A cleated food belt, 500 mm wide, slides over a flat bed between two drums whose axes are 3,700 mm apart. Two equal beds lie end to end under the upper strand, and each end of the pair must stay 100 mm from a drum's axis. The belt's underside runs 69 mm above the axes, and the trough's side walls stand 594 mm apart, with lips along top and bottom that turn in to leave 544 mm. Lettuce and belt weigh about 10 kg a metre, at 0.4 m/s. Everything is hosed down daily, so no gap may trap leaves. Twelve beds a year; mass matters, since they ride on a boom.

Wash-down and food call for stainless 304, and the boom wants it light, so I use 1.5 mm sheet. The 3,500 mm to be filled makes each bed 1,750 mm long.

The sheet is folded down along both sides into flanges 29 mm high. They bring the outside width to 594 mm, so the trough's walls lie against them when they are brought up from either side (the bed can't drop in past the lips), and they give a straight edge to weld. Its top lies 69 mm above the drums' axes, level with the belt's underside. With the edges welded all along, the flat sags about 1 mm under the load; loose edges would let it sag over 4. One weld a side would still leave a slit: over the flange, the bend's outer radius opens a groove 3.75 mm wide along the wall. So each side is welded all along twice, in that groove and under the flange's lower edge. At both ends of the pair a short upright weld closes the flange's end against the wall, and the joint between the two beds is welded and ground flush. That leaves no slit for leaves. Two bends on a plain laser-cut blank make the part.

CAD program (FreeCAD, mm):

```python
"""Short slider bed: x runs across the belt, y up from the drums' axes, and z along the belt from the bed's middle."""

import FreeCAD as App
import Part
from FreeCAD import Vector

TROUGH_HALF, TROUGH_T, BED_T = 300, 3, 1.5
DRUM_R = 69
BED_BOTTOM = 40
SHORT_BED_LENGTH = 1750


def bend_radius(t):
    return 1.5 * t


def rounded_block(half_width, bottom, top, radius):
    """A block along the bed, with its two long top edges rounded."""
    block = Part.makeBox(2 * half_width, top - bottom, SHORT_BED_LENGTH,
                         Vector(-half_width, bottom, -SHORT_BED_LENGTH / 2))
    edges = [e for e in block.Edges
             if abs(e.CenterOfMass.y - top) < 1e-4 and abs(e.CenterOfMass.z) < 1e-4]
    return block.makeFillet(radius, edges)


half_width = TROUGH_HALF - TROUGH_T
r = bend_radius(BED_T)

outside = rounded_block(half_width, BED_BOTTOM, DRUM_R, r + BED_T)
inside = rounded_block(half_width - BED_T, BED_BOTTOM - 10, DRUM_R - BED_T, r)

result = outside.cut(inside)
Part.show(result)
```
